The sole closes a toy robot's feet from below, holds four AA cells in two pairs and bears the ankles. Measure x sideways and y rearward from the midpoint between the legs, and z up from the floor. It fits inside a cover whose rim is two overlapping ellipses, 63 × 94 mm, centred at x ±26.5, y −4.5. The cover's screw bosses end at z 5.2, at (±17, −42), (±19, 35) and (±52.3, −4.5). Ankle pins of Ø3 × 26 lie along y at x ±26, z 28, and are laid in from above, and ribs in the cover keep them down; a pull on the toy can press 310 N on one. They are pressed into Ø19 legs, which end at z 23.8, and turn ±9° in the sole as the legs rock. Cells measure up to 14.5 × 50.5 mm, with a plus nub of 5.5 at most; plus contacts stand 1.9 off the end wall, and a reversed cell must not touch them. The doors are 1.8 thick. Each hooks over the sole at its rear, slides 2.2 forward to come free, and is held by a screw in an M2.5 heat-set insert at (±28, −38.3). The power switch's board is screwed on at z 14.4, at (0, −18.5) and (0, 9.5), and the switch's 6 × 7.5 cap slides 4 mm in the floor plate. Four glued pads, Ø8 × 2.2, hold the sole 1 mm off the floor. We need 60,000 a year.

Everything here hangs on one 3 mm floor plate, so it is a single ABS injection moulding, with the cell bays and screw wells open downward.

- **Bays.** Each is 30.4 × 56 mm inside, for two cells side by side with room for contacts and springs. The roof's top at z 19.4 leaves about 3 mm under a leaning leg.
- **Reversed cells.** Ribs stand 2.5 mm off the end wall, 6 mm apart at a plus end. The nub passes and reaches the contact 0.6 mm behind their faces; a flat end stops on the ribs.
- **Ankles.** Saddles on the bay roofs have wide funnels, so the pins drop in from above. Coring leaves 1.7 mm of bearing at each end: 310/(2 × 1.7 × 3) = 30 MPa. That suits a short pull, not a lasting one, and needs a test.
- **Doors.** A 1.8 mm rebate sets them flush.

CAD program (build123d, mm):

```python
"""Sole."""

import math
from build123d import *

THIN = 1.6  # inner walls and floors
DRAFT, FINE = 1.0, 0.7  # degrees: usual, and on ribs and in bores
ROOT = THIN / 2  # the radius in the inside corners of thin walls
PLAY = 0.3  # beside a moving piece
SCREW, SMALL = 2.6, 2.2  # tapping screws
BOSS = {SCREW: 5.5, SMALL: 4.8}
PILOT = {SCREW: 2.15, SMALL: 1.8}  # at the mouth
WELL = {SCREW: 5.3, SMALL: 4.6}
PIN, PIN_L = 3, 26  # ISO 2338 pivot pins
PIN_BORE = 3.15
END_PLAY = 0.6  # past a pin's end, since ISO 2338 lets it be 0.5 longer
LEG_X = 26
ANKLE_Z = 28
FOOT = (35, 50.5, -1, 39.3, 20, 2.4, 2.0)
FOOT_X, FOOT_Y, FOOT_WALL = 26.5, -4.5, 3.5
LEG = 19
SOLE_Z, SOLE_TOP = 1, 4
SOLE_SCREWS, SOLE_SEAT = [(17, -42), (19, 35), (52.3, FOOT_Y)], 5.2
PADS, PAD, PAD_H = [(37.2, -41.8), (35.5, 34.7)], 8, 2.2
CELL_Z = 10.3
CELL_PITCH = 15
BAY_X, BAY_W, BAY_L, BAY_TOP = 28, 30.4, 56, 17.8
BAY_ROUND = (0.7, 1.5)  # the radii at a bay's roof, inside and outside
DOOR_T, DOOR_LAP, DOOR_TAIL, DOOR_SCREW_Y, DOOR_SLIDE = 1.8, 1.4, 30, -38.3, 2.2
DOOR_SEAT = 9
INSERT = 3.5
CAP_KNOB = (6, 7.5)
CONTACT_W = 12
TAB_W = 3
CONTACT_SLOT, CONTACT_RIB = 1.2, 2.5  # the plates slide in behind ribs; the faces of these, from the wall, stop the cells
PLUS, MINUS = "plus", "minus"
RIB_GAP = {PLUS: 6, MINUS: 8.6}  # only the nub of an R6 cell (5.5 at most) passes the ribs at a plus end, so a reversed cell can't touch the plus contact
WIRE_CLIP = [(-13.4, -2.1), (-13.4, 2.1)]  # two pegs grip the supply leads before they flex at the ankle
SWITCH_Z, SWITCH_TRAVEL, SWITCH_SCREWS = 14.4, 4, [(0, FOOT_Y - 14), (0, FOOT_Y + 14)]
FRAME_Y = LEG / 2 + PLAY
SIDES = (-1, 1)


def fore(y):
    """The sketch plane square to y, with x to the right and z up."""
    return Plane.XZ.offset(-y)


def level(z):
    return Plane.XY.offset(z)


def polar(radius, degrees, about=(0, 0)):
    return about[0] + radius * math.cos(math.radians(degrees)), about[1] + radius * math.sin(math.radians(degrees))


def both(places):
    return [(side * x, z) for side in SIDES for x, z in places]


def contour(circles):
    """Lines and arcs anticlockwise round circles (u, v, r); a negative r is a hollow corner."""
    def wire(grow=0.0):
        ring = [(u, v, r + grow) for u, v, r in circles]
        pairs = list(zip(ring, ring[1:] + ring[:1]))
        normals = [math.degrees(math.atan2(b[1] - a[1], b[0] - a[0]) - math.acos((a[2] - b[2]) / math.dist(a[:2], b[:2]))) for a, b in pairs]
        edges = []
        for k, (a, b) in enumerate(pairs):
            start, end = normals[k - 1], normals[k]
            turn = (end - start) % 360 if a[2] > 0 else -((start - end) % 360)
            edges.append(Edge.make_three_point_arc(*(polar(a[2], start + turn * t, a) for t in (0, 0.5, 1))))
            edges.append(Edge.make_line(polar(a[2], end, a), polar(b[2], end, b)))
        return Wire(edges)
    return wire


def oblong(at, w, h, r=None):
    """A rectangle with round corners; without r, a slot with round ends."""
    if r is None:
        r = min(w, h) / 2
        return contour([(at[0] + s * (w / 2 - r), at[1] + s * (h / 2 - r), r) for s in SIDES])
    return contour([(at[0] + a * (w / 2 - r), at[1] + b * (h / 2 - r), r) for a, b in ((1, -1), (1, 1), (-1, 1), (-1, -1))])


def slab(outline, a, b, draft=DRAFT, grow=0.0, on=fore):
    """The outline at level a, drawn to level b and narrowing on the way by the draft."""
    start = on(a) * outline(grow)
    if not draft:
        return Solid.extrude(Face(start), on(b).origin - on(a).origin)
    return Solid.make_loft([start, on(b) * outline(grow - math.tan(math.radians(draft)) * abs(b - a))], ruled=True)


def peg(at, d, a, b, draft=FINE, on=fore, start=53):
    """A round of diameter d at level a, drawn to level b. Its circle begins at the angle start."""
    base = Plane(on(a).from_local_coords(at), x_dir=on(0).from_local_coords(polar(1, start)), z_dir=on(b).origin - on(a).origin)
    if not draft:
        return Solid.make_cylinder(d / 2, abs(b - a), base)
    return Solid.make_cone(d / 2, d / 2 - math.tan(math.radians(draft)) * abs(b - a), abs(b - a), base)


def bar(x, y, z):
    """A block between two values of each coordinate."""
    return Solid.make_box(abs(x[1] - x[0]), abs(y[1] - y[0]), abs(z[1] - z[0]), Plane(origin=(min(x), min(y), min(z))))


def flipped(shape, side):
    """The shape as it is on the robot's left, or its mirror image on the right."""
    return shape if side > 0 else shape.mirror(Plane.YZ)


def boss(at, size, top, root, on=fore):
    return peg(at, BOSS[size], top, root, -DRAFT, on)


def pilot(at, size, top, floor, on=fore):
    return peg(at, PILOT[size], top, floor, FINE, on)


def cup(at, bore, end, root, on=fore):
    """The tube round a screw well, whose floor lies at end."""
    return peg(at, bore + 2.8, end, root, -FINE, on, -74)


def well(at, bore, end, root, size, on=fore):
    """The room for a screw's head in a cup, and the hole through its floor."""
    floor = end + math.copysign(THIN, root - end)
    return [peg(at, bore, floor, root, -FINE, on), peg(at, size + 0.25, end, floor, 0, on)]


def floors(part, plane):
    """A part's flat faces that lie in that plane, the largest last."""
    return part.faces().filter_by(plane).filter_by(lambda face: abs(plane.to_local_coords(face.center()).Z) < 0.01).sort_by(SortBy.AREA)


def roots(part, plane):
    """The edges in which walls, ribs and bosses meet the floors in that plane: all but the outline of the largest, while it has no holes."""
    *enclosed, floor = floors(part, plane)
    return [edge for shape in enclosed + floor.inner_wires() for edge in shape.edges()]


def door_outline(slide=0.0):
    """About the bay's centre line; with slide, the room that the door moves in."""
    w, front = BAY_W / 2 + DOOR_LAP, FOOT_Y - BAY_L / 2 - DOOR_LAP - slide
    return contour([(w - 2, front + 2, 2), (w - 2, DOOR_TAIL - 2, 2), (2 - w, DOOR_TAIL - 2, 2), (2 - w, front + 2, 2),
                    (-7, front - 2.5, -2.5), (0, DOOR_SCREW_Y - slide, 4.4), (7, front - 2.5, -2.5)])


def bay_room():
    return slab(oblong((0, FOOT_Y), BAY_W, BAY_L, 0.8), BAY_TOP, SOLE_Z, -FINE, on=level)


def bay_hollows():
    """What is cut from below for one bay: rebate, cell room and the pocket for the door's screw cup."""
    return [slab(door_outline(DOOR_SLIDE), SOLE_Z, SOLE_Z + DOOR_T, 0, 0.2, level), bay_room(),
            slab(oblong((0, DOOR_SCREW_Y - DOOR_SLIDE / 2), 8.2, 8.2 + DOOR_SLIDE), DOOR_SEAT, SOLE_Z, -FINE, on=level)]


def bay():
    """One cell bay with its ankle saddles and the ribs that carry them to its walls, before it is hollowed."""
    top, ledge = BAY_TOP + THIN, SOLE_Z + DOOR_T + THIN
    pocket = oblong((0, DOOR_SCREW_Y - DOOR_SLIDE / 2), 11.2, 11.2 + DOOR_SLIDE)
    saddles = [slab(oblong((LEG_X - BAY_X, half * (FRAME_Y + 2.5)), 6.8, 5, 0.6), ANKLE_Z + PIN / 2, BAY_TOP, -FINE, on=level)
               + slab(oblong((0, half * 11), BAY_W + THIN, THIN, 0.5), ANKLE_Z - PIN, BAY_TOP, -FINE, on=level) for half in SIDES]
    with BuildPart() as block:
        add([slab(door_outline(DOOR_SLIDE), SOLE_Z + 1, ledge, 0, 1.4, level), slab(pocket, SOLE_Z + 1, ledge, 0, 1, level)])
        add(slab(oblong((0, FOOT_Y), BAY_W, BAY_L, 0.8), SOLE_Z + 1, top, FINE, THIN + 0.2, level))
        add(slab(pocket, SOLE_Z + 1, DOOR_SEAT + 1.3, FINE, on=level))
        fillet(roots(block, level(ledge)), ROOT)
        fillet(block.edges().group_by(Axis.Z)[-1], BAY_ROUND[1])
        add(saddles)
        fillet(block.edges(Select.NEW), ROOT)
        add(peg((0, DOOR_SCREW_Y), 7, DOOR_SEAT + 6.5, DOOR_SEAT, -FINE, level))
    return block.part


def contact_ribs(y, poles):
    """The three ribs before an end wall at y; the poles of its two contacts set the gaps between them."""
    edges = [-BAY_W / 2 - 0.6] + [x + side * RIB_GAP[pole] / 2 for x, pole in zip(contact_places(2), poles) for side in SIDES] + [BAY_W / 2 + 0.6]
    middle = y + math.copysign((CONTACT_SLOT + CONTACT_RIB) / 2, FOOT_Y - y)
    return [slab(oblong(((a + b) / 2, middle), b - a, CONTACT_RIB - CONTACT_SLOT, 0.3), CELL_Z - 4, BAY_TOP + 0.5, -FINE, on=level)
            for a, b in zip(edges[::2], edges[1::2])]


def contact_places(count):
    return [CELL_PITCH * (k - (count - 1) / 2) for k in range(count)]


rear, front, saddle = FOOT_Y + BAY_L / 2, FOOT_Y - BAY_L / 2, LEG_X - BAY_X
ribs = contact_ribs(rear, (PLUS, MINUS)) + contact_ribs(front, (MINUS, PLUS))
cuts = [slab(oblong((0, DOOR_TAIL - 2.1), 9, 4.6, 0.5), SOLE_Z, 6, 0, on=level), peg((0, DOOR_SCREW_Y), INSERT, DOOR_SEAT, DOOR_SEAT + 5.2, 0, level),
        slab(oblong((saddle, ANKLE_Z + 5), PIN_BORE, 10 + PIN_BORE), -PIN_L / 2 - END_PLAY, PIN_L / 2 + END_PLAY, 0),
        slab(contour([(saddle, ANKLE_Z + 1.2, PIN / 2), (saddle, ANKLE_Z + 5, 4.2)]), -PIN_L / 2 - END_PLAY, PIN_L / 2 + END_PLAY, 0),  # leads the pin in
        *[slab(oblong((saddle, half * (PIN_L / 2 - 0.5)), PIN, 2, 0.4), ANKLE_Z, BAY_TOP + THIN, FINE, on=level) for half in SIDES],  # cores the saddles out
        *[bar((x - TAB_W / 2 - 0.1, x + TAB_W / 2 + 0.1), (y, y + math.copysign(1.1, FOOT_Y - y)), (BAY_TOP - 0.1, BAY_TOP + 2)) for x in contact_places(2)
          for y in (front, rear)]]
wide = (CONTACT_W + CELL_PITCH) / 2 + 0.1
square_ends = bay_room() & bar((-wide, wide), (front - 1, rear + 1), (CELL_Z, BAY_TOP + 1))  # where the contacts' shoulders bear on the roof
place = lambda shapes: [flipped(shape.translate((BAY_X, 0, 0)), side) for side in SIDES for shape in shapes]
with BuildPart() as sole:
    with BuildSketch(level(SOLE_Z)):
        with Locations(*both([(FOOT_X, FOOT_Y)])):
            Ellipse(FOOT[0] - FOOT_WALL - 0.35, FOOT[1] - FOOT_WALL - 0.45)
    extrude(amount=SOLE_TOP - SOLE_Z)
    add(place([bay()]) + [cup(at, WELL[SCREW], SOLE_SEAT, SOLE_Z + 1, level) for at in both(SOLE_SCREWS)])
    add([boss(at, SMALL, SWITCH_Z, SOLE_Z + 1, level) for at in SWITCH_SCREWS] + [peg(at, 1.8, BAY_TOP + 5, BAY_TOP + 1, -FINE, level) for at in WIRE_CLIP])
    add(place(bay_hollows()), mode=Mode.SUBTRACT)
    fillet(floors(sole, level(BAY_TOP)).edges(), BAY_ROUND[0])
    add(place([square_ends]), mode=Mode.SUBTRACT)
    add([rib.translate((side * BAY_X, 0, 0)) for side in SIDES for rib in ribs])
    add(place(cuts) + [cut for at in both(SOLE_SCREWS) for cut in well(at, WELL[SCREW], SOLE_SEAT, 0, SCREW, level)], mode=Mode.SUBTRACT)
    add([peg(at, PAD + 0.4, SOLE_Z, PAD_H, 0, level) for at in both(PADS)]
        + [pilot(at, SMALL, SWITCH_Z, SOLE_TOP, level) for at in SWITCH_SCREWS], mode=Mode.SUBTRACT)
    add(slab(oblong((0, FOOT_Y), CAP_KNOB[0] + 0.5, CAP_KNOB[1] + SWITCH_TRAVEL + 2 * PLAY, 1), SOLE_Z, SOLE_TOP, 0, on=level), mode=Mode.SUBTRACT)

result = sole.part
```
